This body holds a robot joint's motor and reducer on axis z, carries the next link on a side port along x, and must keep out water jets; 2,000 are needed a year, for a peak torque of 450 N m. From the crossing of the axes, a 145 mm seal fills z −76.5 to −70.5, the 142 mm reducer and its plate bear at z −24.5 (twelve M5 on 132 mm), the 115 mm stator fills z −18 to 12, and a rear plate, 139.5 mm across with a 112 mm pilot, bears at z 21 (six M4 on 126 mm). A cap closes the 151 mm rear at z 57, tilted 18.5° and higher over the port, where a 125 mm spigot has its shoulder at x 88.5, its end 2 mm deeper and twelve radial M6 threads at x 94.5, beneath 146 mm cover rings; 3 mm dowels clock reducer, plate and spigot.

Barrel and port meet at right angles, and the port's hollow is wider than its mouth, so no solid core could be drawn out. A356 is gravity die cast round a sand core. The wall is 4 mm round the rear chamber and 5 mm in the port, with a 7 mm blend between the two.

The seats, holes and flats are machined. The bore is relieved to 142.3 mm and narrows to 142 mm for the last 13 mm, so the reducer slides freely until it is nearly home. The stator's bore is 115.15 mm, which leaves room for adhesive, and ends on a ledge at z 12.

The M5 circle shares the torque at 450 / (12 × 0.066) = 570 N a screw. On the port's 146 mm neck, flats are milled so that the M6 heads lie 0.2 mm under the cover rings. 4.3 mm of metal remains beneath them.

The part in build123d (millimetres):

```python
"""Large housing."""

import math
from collections import namedtuple
from functools import cache
from build123d import *

SHOULDER_OFFSET = 178
LEAD = 0.5  # lead-in chamfers
PLAY = 0.04  # for the dowels' holes: half of it over the dowel's size where it slides in, half of it under where it is pressed in
GEAR_SEAT = 4
GEAR_RELIEF = 0.3
STATOR_BOND = 0.15
HEAD_SINK, HEAD_POCKET_R, BAND_STEP = 0.2, 3, 1.5  # the link screws' heads lie so far under their neck, in milled pockets; beyond the neck a band's seat is so much larger
DOWEL = 3
DOWEL_L = 12
BRIM_PIN = 2
SEAM_GAP, SINK = 0.5, 2  # air at a turning seam; how far a spigot passes its socket's shoulder
PILOT, REAR_PILOT, REAR_PLATE_T, REAR_BOSS = 2, 2.5, 5.5, 2.5
SHAFT_SEAL_W = 4
SEAL_RIB = 1.5
CLIP_EDGE = 1.5
BRAKE_SINK = 0.5
DECK_STEP = 1.5  # the cast floor stands this high round the rear plate's seat
BOARD_T = 1.6
PAD_FITTED = 0.8
HEAT_PLATE_H = 6
HEAT_LAND = 8
TIE_DOWN = 3
POST_Y = 10.5
RING_RISE = 4
SENSOR_GAP = 1.4
SENSOR_PLUG_IN = 4.5
TRUNK_WIRE, WRIST_WIRE = 2.3, 1.5  # the harness: 2 and 0.75 mm2, finest-stranded, in FEP
POSTS = {TRUNK_WIRE: ("Trunk", 22), WRIST_WIRE: ("Wrist", 17)}  # the cable posts' names and lengths
SKIRT = 1.8
Seat = namedtuple("Seat", "kind x y turn drop")
PITCH = {2: 0.4, 2.5: 0.45, 3: 0.5, 4: 0.7, 5: 0.8, 6: 1, 8: 1.25}
TAP_DRILL = {2: 1.6, 2.5: 2.05, 3: 2.5, 4: 3.3, 5: 4.2, 6: 5, 8: 6.8}
CLEAR_FINE = {4: 4.3, 5: 5.3, 6: 6.4}
HEAD = {2: 3.8, 2.5: 4.5, 3: 5.5, 4: 7, 5: 8.5, 6: 10}
BEARINGS = {6701: (12, 18, 4), 6703: (17, 23, 4), 6705: (25, 32, 4), 6804: (20, 32, 7), 6805: (25, 37, 7), 6806: (30, 42, 7), 6807: (35, 47, 7), 6907: (35, 55, 10), 6908: (40, 62, 12)}


def sin(angle):
    return math.sin(math.radians(angle))


def cos(angle):
    return math.cos(math.radians(angle))


def circle(d, count, first=0.0):
    """Evenly spaced points on a pitch circle."""
    return [(d / 2 * cos(first + 360 * k / count), d / 2 * sin(first + 360 * k / count)) for k in range(count)]


class Size:
    """One size of joint: its named sizes, and the stations along its axis that follow from them."""

    def __init__(j, name, **sizes):
        j.name = name
        vars(j).update(sizes)
        j.front, j.rear, j.tail = BEARINGS[j.front_bearing], BEARINGS[j.rear_bearing], BEARINGS[j.tail_bearing]
        j.neck, j.nose_d, j.tube_d = j.seam - SEAM_GAP, j.nose_seal[0], j.tail[0] + 1
        j.rear_bore, j.chamber_d = j.stator_d - 3, j.d - 2 * j.wall
        j.deck_d, j.tube_seat = j.chamber_d - 2.5, j.tube_d + 2
        j.z_rim = j.rim + SKIRT / cos(j.rim_tilt)  # the housing's rim, inside the cap's bead
        j.z_socket = -j.face - j.seam  # the shoulder of the link that the output carries
        j.z_flange = j.z_socket - SINK
        j.z_collar = -j.face + j.seal_w + 1
        j.z_gear = j.z_collar - PILOT
        j.z_cross = j.z_gear + j.spline_w
        j.z_plate = j.z_gear + j.gear_w
        j.z_shelf = j.z_plate + j.plate_t
        j.z_clip = j.z_shelf - CLIP_EDGE - j.clip_t
        j.z_front = j.z_clip - j.front[2]  # the front bearing, between its rib and its circlip
        j.z_hub = j.z_front - SEAL_RIB - SHAFT_SEAL_W
        j.z_stack = j.z_shelf + 0.5 + j.coil
        j.z_pilot = j.z_stack + j.stack + j.coil + 0.5
        j.z_rear = j.z_pilot - REAR_BOSS  # the rear bearing reaches in between the coils' heads
        j.z_deck = j.z_pilot + REAR_PILOT
        j.z_brake = j.z_deck + REAR_PLATE_T
        j.z_recess, j.z_hub_seat = j.z_brake - BRAKE_SINK, j.z_brake + 5.5  # where the brake and the motor's code ring stand
        j.z_tail = j.z_brake + j.brake_w - 0.5
        j.z_code = j.z_brake + j.brake_w + RING_RISE
        j.z_encoder = j.z_code + SENSOR_GAP
        j.z_heat = j.z_encoder + BOARD_T
        j.z_guide = j.z_heat + 0.5  # the tail bearing
        j.z_drive = j.z_heat + HEAT_PLATE_H
        j.z_pad = j.z_drive - PAD_FITTED
        j.z_top = j.z_drive + BOARD_T
        j.z_web = j.z_gear - j.web
        j.z_head = j.z_web - 1.5  # the output tube's head
        j.z_nose_seal = j.z_gear - j.nose_seal[2]
        j.link_seat = j.neck_d / 2 - j.link_m - HEAD_SINK  # the radius at which the link screws bear
        j.link_grip = j.link_seat - j.spigot_d / 2
        j.band_d, j.code_hub = j.neck_d + BAND_STEP, j.tail_d + 5.5
        j.link_angles = [(k + 0.5) * 360 / j.link_n for k in range(j.link_n)]
        j.dowel_at = circle(j.dowel_pcd, 1, 90 + 90 / j.link_n)[0]
        j.gear_holes, j.gear_dowel = circle(j.gear_pcd, j.gear_n, 180 / j.gear_n), circle(j.gear_pcd, 1, 180)
        j.output_holes = circle(j.output_pcd, j.link_n)
        j.wave_holes = circle(j.wave_pcd, 4, 45)
        j.pillars = circle(j.pillar_pcd, j.pillar_n, 180 / j.pillar_n)
        j.plate_holes, j.plate_dowel = circle(j.plate_pcd, j.pillar_n, 180 / j.pillar_n + j.plate_turn), circle(j.plate_pcd, 1, 120)
        j.encoder_holes = [circle(j.pillar_pcd, 1, turn)[0] for turn in j.encoder_ears]
        j.brake_holes = circle(j.brake_d - 7, 3, 60)
        j.earth_at = circle(j.deck_d - 8.5, 1, j.earth_turn)[0]  # beyond the boards' flat, where a key reaches it
        j.post_at = circle(j.deck_d - 8.5, 1, math.degrees(math.asin(2 * POST_Y / (j.deck_d - 8.5))))[0]
        j.z_tie = j.z_brake + POSTS[j.wire][1] - TIE_DOWN
        rows = sorted({round(x) for x, _ in j.pillars})
        j.cap_pillars = [j.cap_pillar[rows.index(round(x))] for x, _ in j.pillars]  # longer where the cap is higher
        j.board_d, j.encoder_d, j.heat_rim = j.pillar_pcd + 7.8, j.motor_code + 4, j.pillar_pcd - HEAT_LAND
        j.sensor_plug_x = j.encoder_d / 2 - SENSOR_PLUG_IN


LARGE = Size(
    "Large", d=151, port_d=149, blend=7, face=76.5, seam=13, blue_w=8, band_w=26.5, rim=55, rim_tilt=18.5, cap_top=86, cap_edge=11, pillar_n=6, pillar_pcd=132,
    wall=4, cap_wall=2.5, glide_t=1.4, neck_d=146, spigot_d=125, spigot_play=0.08, throat_d=106, throat_t=5, cord=1.5, link_m=6, link_n=12, link_len=16, link_at=6, dowel_pcd=115,
    seal_d=145, seal_w=6, pocket_d=84, web=10, gear=32, ratio=120, gear_d=142, gear_w=42, spline_d=110, spline_w=14, flex_d=81, race_d=117, brim=4,
    gear_m=5, gear_n=12, gear_pcd=132, gear_len=45, output_m=5, output_pcd=100, output_len=35, output_grip=12, wave_m=4, wave_pcd=42, wave_len=16,
    plate_t=5, hub_d=72, plate_ring=120, clip_t=2, clip_w=5.5, clip_groove=65, front_bearing=6908, rear_bearing=6807, tail_bearing=6705, shaft_seal=(50, 58, SHAFT_SEAL_W), nose_seal=(32, 42, 4), head_d=52, shaft_bore=28, flats=32.5, tail_d=32, tube_bore=22,
    stator_d=115, stator_bore=72, stack=30, coil=6, plate_m=4, plate_pcd=126, plate_turn=15, plate_len=14, brake_d=88, brake_w=18, brake_m=3, brake_len=20,
    motor_code=86, output_code=55.5, encoder_ears=(60, 180, 300), board_bore=19, flat_x=61, lead_x=66, wire=TRUNK_WIRE, tube_wire=TRUNK_WIRE, motor_wire=3, swing=(80, 17, 0.2), crown=18.5, signal_arch=(20.5, 0), earth_turn=18.5, cap_pillar=(13, 19, 25),
    plugs={"port": Seat("Trunk plug", 27.5, 2, 0, 3), "tube": Seat("Trunk plug", 42, 22, 180, None), "motor": Seat("Power plug 6", 26, -16.5, 0, -14), "port signal": Seat("Signal plug", 51, 16, 0, 8.5),
           "tube signal": Seat("Signal plug", 24, 35, 0, None), "brake": Seat("Brake plug", 46.5, -30.5, 0, -26.5), "thermistor": Seat("Thermistor plug", 40, -29.5, 0, -24.5), "encoder": Seat("Encoder plug", 51, 26.5, 0, 12)},
    windows=[(20, 50, -34, 39), (44, 53.5, 10, 31.5)], rim_gap=36,
    rated=281, peak=450, motor_nm=(3.2, 5.0), amps=25, brake_nm=4, waves=4, preload=130,
    grams=dict(flexspline=230, spline=420, wave=260, outer=820, inner=760, stator=1020, rotor=330, brake=520, disc=45, motor_code=70, output_code=28, seal=45))
LARGE_PORT = SHOULDER_OFFSET + LARGE.z_socket
UP = (Align.CENTER, Align.CENTER, Align.MIN)
DOWN = (Align.CENTER, Align.CENTER, Align.MAX)


def chamfered(corners):
    """The corners (d, z) or (d, z, chamfer) of a half section, as points (r, z)."""
    plain, points = [Vector(c[0] / 2, c[1]) for c in corners], []
    for k, corner in enumerate(corners):
        ways = [plain[k - 1], plain[(k + 1) % len(plain)]] if len(corner) > 2 else []
        points += [plain[k] + (way - plain[k]).normalized() * corner[2] for way in ways] or [plain[k]]
    return [(p.X, p.Y) for p in points]


def section(corners):
    """A half section in the XZ plane, to revolve about Z."""
    return Face(Wire.make_polygon([(r, 0, z) for r, z in chamfered(corners)]))


def slanted(z, tilt):
    """The plane through (0, 0, z) that rises toward the port."""
    return Plane((0, 0, z), x_dir=(cos(tilt), 0, sin(tilt)), z_dir=(-sin(tilt), 0, cos(tilt)))


def on_face(points, z, up=True):
    """Places on a face square to Z, their z axes pointing out of it."""
    return [Pos(x, y, z) * Rot(0 if up else 180, 0, 0) for x, y in points]


def round_about(angles, r, z):
    """Places round Z, their z axes pointing outward."""
    return [Rot(0, 0, a) * Pos(r, 0, z) * Rot(0, 90, 0) for a in angles]


def drill(places, d, depth):
    with Locations(*places):
        Cylinder(d / 2, depth, align=DOWN, mode=Mode.SUBTRACT)


def countersink(places, d):
    with Locations(*(at * Pos(0, 0, LEAD) for at in places)):
        Cone(LEAD, d / 2 + LEAD, d / 2, align=DOWN, mode=Mode.SUBTRACT)


def drilled_depth(m, thread):
    return thread + 3 * PITCH[m]


def tap(places, m, thread):
    """Blind tapped holes: the thread at its major diameter, the tap drill three pitches further."""
    drill(places, m, thread)
    drill(places, TAP_DRILL[m], drilled_depth(m, thread))


def thread_for(m, reach):
    """The depth of thread under a screw that reaches so far in."""
    return math.ceil(2 * (reach + 1.5 * PITCH[m])) / 2


def port_frame(port):
    """A socket's frame: z out of the socket, the origin in the plane of its shoulder."""
    return Pos(port, 0, 0) * Rot(0, 90, 0)


def socket_seats(j, at):
    return [at * p for p in round_about(j.link_angles, j.link_seat, j.link_at)]


def head_pockets(j):
    with BuildSketch() as pockets:
        with PolarLocations(j.link_seat, j.link_n, j.link_angles[0]):
            RectangleRounded(3 * j.link_m, HEAD[j.link_m] + 2 * HEAD_POCKET_R, HEAD_POCKET_R, align=(Align.MIN, Align.CENTER))
    return pockets.sketch


def socket(j, at):
    """The neck and bore that take a spigot, with the pockets and holes for its radial screws and the reamed hole for its dowel."""
    axis, way_in = Axis(at.position, Plane(at).z_dir), [at * Pos(*j.dowel_at, -SINK)]
    revolve(at * section([(j.spigot_d - 2, 0), (j.neck_d, 0), (j.neck_d, j.neck), (j.spigot_d - 2, j.neck)]), axis)
    revolve(at * section([(0, -SINK), (j.spigot_d, -SINK), (j.spigot_d, j.neck - LEAD), (j.spigot_d + 2 * LEAD, j.neck), (0, j.neck)]), axis, mode=Mode.SUBTRACT)
    extrude(at * head_pockets(j), j.neck, mode=Mode.SUBTRACT)
    drill(socket_seats(j, at), CLEAR_FINE[j.link_m], j.link_grip + 1)
    drill(way_in, DOWEL + PLAY / 2, j.throat_t + 1)
    countersink(way_in, DOWEL + 2 * LEAD)


def dowel_hole(places, proud):
    drill(places, DOWEL - PLAY / 2, DOWEL_L - proud)


@cache
def housing_skin(j, port, stock=0.0):
    """Barrel and port, blended, and cut off at the output face, the rim and the port's shoulder."""
    with BuildPart() as skin:
        Cylinder(j.d / 2, 2 * j.d, rotation=(0, 0, 180))
        Cylinder(j.port_d / 2, j.d, rotation=(0, 90, 0), align=UP)
        fillet([e for e in skin.edges() if e.geom_type not in (GeomType.LINE, GeomType.CIRCLE)], j.blend)
        split(bisect_by=Plane.XY.offset(-j.face - stock), keep=Keep.TOP)
        split(bisect_by=slanted(j.z_rim + stock, j.rim_tilt), keep=Keep.BOTTOM)
        split(bisect_by=Plane.YZ.offset(port + stock), keep=Keep.BOTTOM)
    return skin.part


@cache
def housing_room(j, port, stock=0.0):
    """What the sand core leaves as cast: the chamber under the cap and the hollow of the port."""
    floor, inner = j.z_deck + DECK_STEP, port - SINK - j.throat_t
    with BuildPart() as room:
        revolve(port_frame(0) * section([(0, 0), (j.port_d - 2 * j.wall - 2, 0), (j.port_d - 2 * j.wall - 2, inner, 2), (j.throat_d, inner), (j.throat_d, port + j.seam + stock), (0, port + j.seam + stock)]), Axis.X)
        revolve(section([(0, -j.d), (j.d - 1, -j.d), (j.d - 1, floor, 2), (0, floor)]), Axis.Z, mode=Mode.SUBTRACT)
        with Locations((0, 0, floor)):
            Cylinder(j.chamber_d / 2, j.d, align=UP, rotation=(0, 0, 180))
    return room.part


def housing_bore(j):
    """Seal seat, relief, the one seat of gear and front plate, stator seat and the rear plate's pilot, from the output face inward."""
    relief, stator, z_ledge, z_seat = j.gear_d + GEAR_RELIEF, j.stator_d + STATOR_BOND, -j.face + j.seal_w, j.z_plate - j.brim - GEAR_SEAT
    return [(j.seal_d + 2 * LEAD, -j.face), (j.seal_d, -j.face + LEAD), (j.seal_d, z_ledge), (relief, z_ledge, 0.3), (relief, z_seat - 2 * LEAD), (j.gear_d, z_seat), (j.gear_d, j.z_shelf),
            (stator, j.z_shelf, LEAD), (stator, j.z_stack + j.stack), (j.rear_bore, j.z_stack + j.stack), (j.rear_bore, j.z_deck, LEAD)]


def gear_thread(j):
    return thread_for(j.gear_m, j.gear_len - (j.z_shelf - j.z_cross - 1))


def plate_thread(j):
    return thread_for(j.plate_m, j.plate_len - REAR_PLATE_T)


@cache
def make_housing(j, port):
    with BuildPart() as housing:
        add(housing_skin(j, port))
        add(housing_room(j, port), mode=Mode.SUBTRACT)
        revolve(section([(0, -j.face), *housing_bore(j), (j.deck_d, j.z_deck), (j.deck_d, j.z_deck + 2 * DECK_STEP), (0, j.z_deck + 2 * DECK_STEP)]), Axis.Z, mode=Mode.SUBTRACT)
        socket(j, port_frame(port))
        tap(on_face(j.gear_holes, j.z_shelf, up=False), j.gear_m, gear_thread(j))
        tap(on_face(j.plate_holes, j.z_deck), j.plate_m, plate_thread(j))
        dowel_hole(on_face(j.gear_dowel, j.z_shelf, up=False), j.plate_t + BRIM_PIN)
        dowel_hole(on_face(j.plate_dowel, j.z_deck), REAR_PLATE_T)
    return housing.part


result = make_housing(LARGE, LARGE_PORT)
```
